A self-driving floor scrubber carries a laser scanner and two ultrasonic sensors on a sloping flat above its nose. They need a cover.

Datum: the middle of the flat's rear edge. The flat falls 15° toward the front.

- The scanner stands 55 mm ahead on the centre line, 52 mm high. It looks out through the cover in near infrared.
- The ultrasonic sensors look out at points 137 mm ahead, 80 mm to each side and 3 mm above the datum, with their faces 7 mm behind. They look 25° outward and 30° upward, and need open air. Each sits in a collar 51.2 mm across, which should also locate the cover.
- Behind, a tank's face leans 29° forward from upright.
- Room: 220 mm ahead, 400 mm wide, 100 mm above the flat.
- A carrier inside holds the cover down from below: its two 12 mm magnets pull on steel discs stuck under the cover's roof, 49 mm ahead and 112 mm to each side.
- Knocks, cleaning sprays; 300 a year.

Two kinds of sensor want opposite things: the laser needs a clear skin, the ultrasonic sensors need holes. Smoked polycarbonate passes infrared, hides the works and survives knocks that would crack acrylic. At 300 a year I vacuum form it over one tool, with a 3 mm wall.

The shell is open underneath. Its roof is a rounded ridge that drops to the flat at front and sides, and its back wall leans with the tank's face.

Each ultrasonic sensor gets a 52 mm hole, 0.8 mm larger than its collar, so the two collars place the hood. A hole cut straight into the curved roof wouldn't face the right way. So each sits on a blunt cone, 66 mm across at its face and flared at 45°. On a level tool the cones would catch by 2°, so the tool is tipped 8° back, nose up, which leaves 5° of draft on the cones and 6° on the back wall.

The rim is trimmed 0.2 mm short of the flat, so that it doesn't rock.

The part in CadQuery (millimetres):

```python
"""Sensor hood. Smoked polycarbonate, which passes the scanner's infrared.

The solid's origin is the datum, with x to the rear along the flat and z square to it.
VISOR, SEAM and EYE_AT are in the machine's level axes, in which BROW is the datum's place.
"""

import math
import cadquery as cq

SIDES = (-1, 1)
BODY_Y = 305
SEAM_X = -322
SEAM_Z = 666
SEAM_LEAN = 29
VISOR = ((-690, 640, 500, 0.6), (-640, 724, 576, 0.6), (-590, 788, 626, 0.58), (-540, 836, 660, 0.55), (-490, 875, 684, 0.56), (-430, 912, 702, 0.62), (-370, 942, 715, 0.66))
BROW_Z, BROW_SLOPE = 827, 15  # the flat under the sensor hood
COVER_T, SCRAP, RIM_GAP = 3, 10, 0.2  # wall, the rim that is trimmed off, and the gap under a rim
EYE_AT = (-548, 80, 830)
EYE_D = 52
EYE_RISE = 30
EYE_SPLAY = 25
COWL_D, COWL_FLARE, COWL_EDGE, COWL_COVE = 66, 45, 10, 6  # the hump round each eye: its face, half angle and radii


def tan(angle):
    return math.tan(math.radians(angle))


def seam_x(z):
    return SEAM_X - (z - SEAM_Z) * tan(SEAM_LEAN)


def roof(rows, inset):
    """A ridge with straight flanks and a round top, or the surface that lies inset under it."""
    if inset:
        skin, steps = roof(rows, 0), [k / 24 for k in range(25)]
        u0, u1, v0, v1 = skin._uvBounds()
        points = []
        for u in steps:
            row = []
            for v in steps:
                normal, point = skin.normalAt(u0 + u * (u1 - u0), v0 + v * (v1 - v0))
                row.append(point - normal.normalized() * math.copysign(inset, normal.z))
            points.append(row)
    else:
        points = [[cq.Vector(x, BODY_Y * k / 7, ridge - (ridge - flank) * (math.hypot(k / 7, c) - c) / (math.hypot(1, c) - c)) for k in range(-8, 9)]
                  for x, ridge, flank, c in rows]
    return cq.Face.makeSplineApprox(points, tol=0.02, minDeg=3)


def sharp(part):
    """The edges at which two faces meet at an angle."""
    faces = [(f, f.Edges()) for f in part.faces().vals()]
    found = []
    for e in part.edges().vals():
        sides = [f for f, edges in faces if any(e.isSame(other) for other in edges)]
        if len(sides) == 2:
            middle = e.positionAt(0.5)
            a, b = (f.normalAt(middle) for f in sides)
            if math.degrees(a.getAngle(b)) > 5:
                found.append(e)
    return found


def rounded(part, r):
    """The sharp edges above the datum, filleted."""
    return part.newObject([e for e in sharp(part) if e.positionAt(0.5).z > 0]).fillet(r)


def trimmed(part, z):
    """The part without what lies below z."""
    return part.cut(cq.Workplane("XY", origin=(0, 0, z)).rect(3000, 3000).extrude(-200))


BROW = cq.Location((seam_x(BROW_Z), 0, BROW_Z), (0, 1, 0), -BROW_SLOPE)
EYES = [
    BROW.inverse
    * cq.Location((EYE_AT[0], s * EYE_AT[1], EYE_AT[2]), (0, 0, 1), -s * EYE_SPLAY)
    * cq.Location((0, 0, 0), (0, 1, 0), EYE_RISE - 90)
    for s in SIDES
]


def at_eyes(tool):
    """A copy of the tool at each eye."""
    return cq.Workplane("XY").newObject([tool.val().moved(eye) for eye in EYES])


def eye_cowl(inset, depth=52):
    """A blunt cone, with its face at z = 0."""
    r = COWL_D / 2 - inset * tan(45 - COWL_FLARE / 2)
    run = (COWL_EDGE - inset) * tan(45 - COWL_FLARE / 2)
    flare = math.radians(COWL_FLARE)
    return (
        cq.Workplane("XZ")
        .moveTo(0, -depth)
        .lineTo(r + (depth - inset) * tan(COWL_FLARE), -depth)
        .lineTo(r + run * math.sin(flare), -inset - run * math.cos(flare))
        .tangentArcPoint((r - run, -inset), relative=False)
        .lineTo(0, -inset)
        .close()
        .revolve(360, (0, 0, 0), (0, 1, 0))
    )


def sensor_hood_form(inset):
    shift = 2 + inset / math.cos(math.radians(SEAM_LEAN))
    back = [(-800, 600), (seam_x(600) - shift, 600), (seam_x(1000) - shift, 1000), (-800, 1000)]
    behind = cq.Workplane("XZ", origin=(0, 400, 0)).polyline(back).close().extrude(800)
    above = cq.Solid.extrudeLinear(roof(VISOR, inset).moved(BROW.inverse), cq.Vector(0, 0, 400))

    form = (
        cq.Workplane("XY")
        .box(330, 560, 150 + 4 * SCRAP, centered=(False, True, False))
        .translate((-270, 0, -4 * SCRAP))
        .intersect(cq.Workplane(obj=behind.val().moved(BROW.inverse)))
        .cut(cq.Workplane(obj=above))
    )
    form = rounded(form, 6 - inset)
    form = form.union(at_eyes(eye_cowl(inset)))
    form = rounded(form, COWL_COVE + inset)
    return trimmed(form, -SCRAP)


# The sheet over its tool, trimmed at the rim.
hood = trimmed(sensor_hood_form(0).cut(sensor_hood_form(COVER_T)), RIM_GAP)

bore = cq.Workplane("XY", origin=(0, 0, -10)).circle(EYE_D / 2).extrude(12)
result = hood.cut(at_eyes(bore))
```
